The rotor of a two-pole induction motor needs its conductor: bars through a steel core, joined at both ends, with provision there for balancing washers. The core is 88 mm long and 75.2 mm in diameter, and is ground on its rim afterwards; its 28 slots, skewed by 15 degrees and closed at the rim, run from 22.75 to 36.75 mm radius with 47 mm² of section each. A shaft of up to 33.5 mm passes through, coil ends and their insulation stand outside a 79 mm circle, and 39 mm is free beyond each end face. The foundry, which has to supply 50,000 a year, melts no pure aluminium, and its pressure-casting alloy conducts too poorly.

Casting in place fills the skewed, closed slots and joins the bars to both rings in one pour. Pure aluminium and the pressure-casting alloy are both ruled out, so the cage is A356, poured by gravity through the hot core.

Its conductivity is made up by section. The bars fill the slots, 14 mm deep. Each end ring carries 1 / (2 sin(180° / 28)) = 4.5 times the current of a bar, but at 20 mm long it has about 376 mm², eight times a bar's section, so the rings add about a third to the bars' resistance.

The rings are 35 mm inside, clear of the shaft, and 74 mm outside, which keeps them 0.6 mm below the core's rim when that is ground. Both faces taper by 0.7 mm over the length so that the ring leaves the die.

Four pegs on each ring, 5 mm in diameter and 5 mm high on a 27 mm radius, take the balancing washers. With them the cage reaches 25 mm beyond the core, within the 39 mm free.

CAD program (CadQuery, mm):

```python
"""Cage."""

import cadquery as cq

CORE_L = 88
BARS = 28
SKEW = 15
BAR_TOP = (34.5, 2.25)
BAR_FOOT = (24, 1.25)
END_RING_IN, END_RING_OUT, END_RING_H, END_RING_DRAFT = 17.5, 37, 20, 0.7
PEGS = 4
PEG_R = 27
PEG_D = 5
PEG_H = 5


def rotor_bars():
    (top, wide), (foot, narrow) = BAR_TOP, BAR_FOOT
    bar = (
        cq.Workplane("XY")
        .moveTo(top, -wide)
        .threePointArc((top + wide, 0), (top, wide))
        .lineTo(foot, narrow)
        .threePointArc((foot - narrow, 0), (foot, -narrow))
        .close()
        .twistExtrude(CORE_L, SKEW)
        .val()
    )
    return cq.Workplane("XY").newObject(
        [bar.rotate((0, 0, 0), (0, 0, 1), 360 / BARS * k) for k in range(BARS)]
    )


def end_rings():
    ring = (
        cq.Workplane("XZ")
        .polyline([
            (END_RING_IN, CORE_L),
            (END_RING_OUT, CORE_L),
            (END_RING_OUT - END_RING_DRAFT, CORE_L + END_RING_H),
            (END_RING_IN + END_RING_DRAFT, CORE_L + END_RING_H),
        ])
        .close()
        .revolve(360, (0, 0, 0), (0, 1, 0))
        .faces(">Z")
        .edges()
        .fillet(1)
    )
    peg = cq.Solid.makeCone(PEG_D / 2, PEG_D / 2 - 0.3, PEG_H)
    pegs = (  # pegs for the balancing washers
        cq.Workplane("XY", origin=(0, 0, CORE_L + END_RING_H))
        .polarArray(PEG_R, 0, 360, PEGS)
        .eachpoint(lambda loc: peg.moved(loc), True)
    )
    return ring.union(pegs).mirror("XY", (0, 0, CORE_L / 2), union=True)


result = end_rings().union(rotor_bars())
```
